We need a removable cover for the opening over the brakes of a 5 t flat cart. Fitters open it to lift brakes and encoders out. Closed, it is part of the load deck, so nothing may stand above the surface.

Datum is the opening's centre. The opening is 880 across and 720 along, in a deck 10 thick. At one end it is bounded not by the deck but by the battery's cover, whose edge stands 2 back from the opening, and 9 back along its vent slot. Beam flanges lie directly under the deck and reach in to 380 from the centre on both sides. They have M10 threads at 418 across and 305 along, in all four corners. Three stiffening bars, 740 x 80 x 20, will be welded under the cover, across the cart, at 0 and 210 either way along.

The 5 t load is spread over 6 m² of deck. The cover gets walked on, and it is lifted by crane. Indoors, dusty. 60 a year.

The cover has to lie flush, carry its share of the load and come off by crane. I make it from 10 mm S355, the deck's own thickness, laser cut and painted.

It measures 876 x 716, which leaves 2 mm to the deck on three sides and 4 mm to the battery's cover, 11 mm at its vent slot, and it rests 58 mm on each flange. The load is 49 kN / 6 m² = 8.2 kPa. Over the 760 mm between flanges the bare plate would see 0.0082 x 760² / 8 = 590 N mm per mm of width, or 35 MPa. The bars are there for feet and wheels.

Four countersunk holes for M10 let the heads lie flush with the surface. The plate alone weighs 49 kg, so two M10 threads take lifting eyes. They lie diagonally at 300 across and 85 along, so the lift is balanced and the threads come out between the bars.

CAD program (CadQuery, mm):

```python
"""Drive hatch. Opens on the brakes, the encoders and the motors' plugs."""

import cadquery as cq

SIDES = (-1, 1)  # left, right
DECK_T = 10
HATCH_X = 440
HATCH_GAP = 2
DRIVE_HATCH_L = 720
HATCH_SCREW_X, HATCH_SCREW_IN = 418, 55  # from the cart's middle, and from a hatch's end
HATCH_EYES = [(i * 300, i * 85) for i in SIDES]  # M10, for lifting eyes

length = DRIVE_HATCH_L

hatch = (
    cq.Workplane("XY")
    .box(2 * (HATCH_X - HATCH_GAP), length - 2 * HATCH_GAP, DECK_T, centered=(True, True, False))
    .edges("|Z")
    .fillet(3)
    .faces(">Z")
    .workplane(origin=(0, 0, DECK_T))
    .pushPoints(HATCH_EYES)
    .hole(10)
    .faces(">Z")
    .workplane(origin=(0, 0, DECK_T))
    .rarray(2 * HATCH_SCREW_X, length - 2 * HATCH_SCREW_IN, 2, 2)
    .cskHole(11, 22.4, 90)  # ISO 10642 M10
)

result = hatch
```
